Half a litre of loose M3 screws has to run by itself to a lifting blade and stay in contact with it until nearly empty, in 300 feeders a year. Take the lowered blade's low top corner as datum: the blade is 66 mm wide, its top rises 35 degrees from there, and it slides just behind an upright mounting plane. Through clearance holes in that plane, M4 screws reach threads that start 9.5 mm behind it, 89 and 124 mm up, 50 mm before the corner and 76 mm beyond it. A brush 9 to 37 mm before the corner throws rejected screws back, the feeder's wall is 173 mm in front of the plane, its lid 160 mm up, and dry screws have a friction of up to 0.7.

Friction of 0.7 means that screws slide from 35 degrees. The hopper is a trough whose valley falls at 40 degrees to the blade's low corner, so the last screws end up where the blade starts.

Two floors meet in that valley. One rises beside the blade at 35 degrees, parallel to its lowered top and 1 mm above it, so screws step down onto it. The other lies under the brush and returns what it rejects. The trough reaches 157 mm forward. With a mean side area of about 75 cm² over 106 mm of width it would hold some 0.8 litre to the brim, but even half a litre lying level would bury the brush. So a separate baffle is welded in across the trough, 40 mm in front of the plane and with its lower edge 74 mm up. In front of it there is room for 0.39 litre, and the heap that runs out under it to the blade adds about 0.1: just the half litre.

It is 1 mm stainless sheet, which screws don't rub bare as they would a coating. All of it is cut by laser as one blank and folded: first the tabs, then the walls, last the valley. The 18 mm tabs take the four M4 screws. The floors end 0.3 mm short of the mounting plane near the valley and 1.5 mm short near the walls, too little for a 3 mm screw to enter.

The part in CadQuery (millimetres):

```python
"""Hopper. A trough whose valley runs down to the blade's low end. One floor meets the lowered blade; the other lies under the brush and returns what it rejects.
Origin: 79.4 above the lowered blade's low top corner and 9.5 behind the mounting plane; -Y is forward, +X runs from the corner along the blade."""

import math
import cadquery as cq


def grid(across, along):
    return [(a, b) for a in across for b in along]


def pair(size):
    return (-size / 2, size / 2)


CLEARANCE = {3: 3.4, 4: 4.5, 5: 5.5, 6: 6.6, 8: 9}
LIFT = 80
RIM_Z = 60
BLADE = (66, 9.3, 96)
HOPPER_X = (-40, BLADE[0])
HOPPER_SLOPE = 40
HOPPER_T = 1
HOPPER_TAB = 18
HOPPER_SCREW_Z = (10, 45)
TRACK_SLOPE = 35
STEP_DOWN = 0.5
TRACK_GAP = 3.5
TRACK_T = 3
TRACK_W, RISE = 2 * TRACK_T + TRACK_GAP, math.tan(math.radians(TRACK_SLOPE))


def block(x, y, z):
    return cq.Workplane("XY").box(x[1] - x[0], y[1] - y[0], z[1] - z[0], centered=False).translate((x[0], y[0], z[0]))


def flipped(points, side):
    return [(side * p[0], *p[1:]) for p in points]


BLADE_TOP = STEP_DOWN / math.cos(math.radians(TRACK_SLOPE))
VALLEY_Z = BLADE_TOP + 1 - LIFT
HOPPER_SCREWS = grid((HOPPER_X[0] - 10, HOPPER_X[1] + 10), HOPPER_SCREW_Z)
LEAN = math.radians(HOPPER_SLOPE)
ON_VALLEY = cq.Location((0, -TRACK_W, VALLEY_Z), (1, 0, 0), -HOPPER_SLOPE)
FLOOR_FOLD = math.atan(RISE * math.cos(LEAN))

t, face, gap, long = HOPPER_T, -TRACK_W, 0.3, 300
corners = [abs(x) * math.tan(FLOOR_FOLD) for x in HOPPER_X]
near = lambda high: -gap - high * math.tan(LEAN)
far = lambda high: (high * math.cos(LEAN) + 7 + VALLEY_Z - RIM_Z) / math.sin(LEAN)

# The trough, with its valley along Y; the rim cut opens its top
hopper = (
    cq.Workplane("XZ")
    .polyline([(HOPPER_X[1], long), (HOPPER_X[1], corners[1]), (0, 0), (HOPPER_X[0], corners[0]), (HOPPER_X[0], long)])
    .close()
    .extrude(-far(0))
    .edges("|Y")
    .fillet(t)
    .faces("|Y")
    .shell(t)
)

# Ends of the floors and the far ends of the walls
for x, high in zip(HOPPER_X, corners):
    side, wide = math.copysign(1, x), abs(x) / math.cos(FLOOR_FOLD)
    floor = cq.Plane(cq.Location((0, 0, 0), (0, 1, 0), -side * math.degrees(FLOOR_FOLD)))
    for edge, beyond in ((near, long), (far, -long)):
        ends = [(-1, edge(1)), (2, edge(1)), (wide - 2, edge(high + 1)), (wide + 4, edge(high + 1)), (wide + 4, beyond), (-1, beyond)]
        hopper = hopper.cut(cq.Workplane(floor).workplane(offset=-3).polyline(flipped(ends, side)).close().extrude(4.5))
    hopper = hopper.cut(block((x - 1.5 * t, x + 1.5 * t), (-long, far(high + 1)), (high, long)))

# Tilt the valley into place and level the rim
hopper = cq.Workplane(obj=hopper.val().moved(ON_VALLEY))
hopper = hopper.cut(block(pair(long), pair(2 * long), (RIM_Z, 2 * long)))

# Mounting tabs, folded out from the walls
for x in HOPPER_X:
    side, low = math.copysign(1, x), HOPPER_SCREW_Z[0] - 15
    tab = (
        cq.Workplane("XY", origin=(0, 0, low))
        .moveTo(x + side * HOPPER_TAB, face)
        .lineTo(x + side * 2 * t, face)
        .tangentArcPoint((x, face - 2 * t), relative=False)
        .lineTo(x, face - 5)
        .lineTo(x + side * t, face - 5)
        .lineTo(x + side * t, face - 2 * t)
        .tangentArcPoint((x + side * 2 * t, face - t), relative=False)
        .lineTo(x + side * HOPPER_TAB, face - t)
        .close()
        .extrude(RIM_Z - low)
    )
    hopper = (
        hopper.cut(block((x - 1.5 * t, x + 1.5 * t), (face - gap, long), pair(2 * long)))
        .cut(block((x - 2 * t, x + 2 * t), (face - 2 * t, 0), (low - 1.5 * t, RIM_Z)))
        .union(tab)
    )

screws = cq.Workplane("XZ", origin=(0, face, 0)).pushPoints(HOPPER_SCREWS).circle(CLEARANCE[4] / 2).extrude(t)

result = hopper.cut(screws)
```
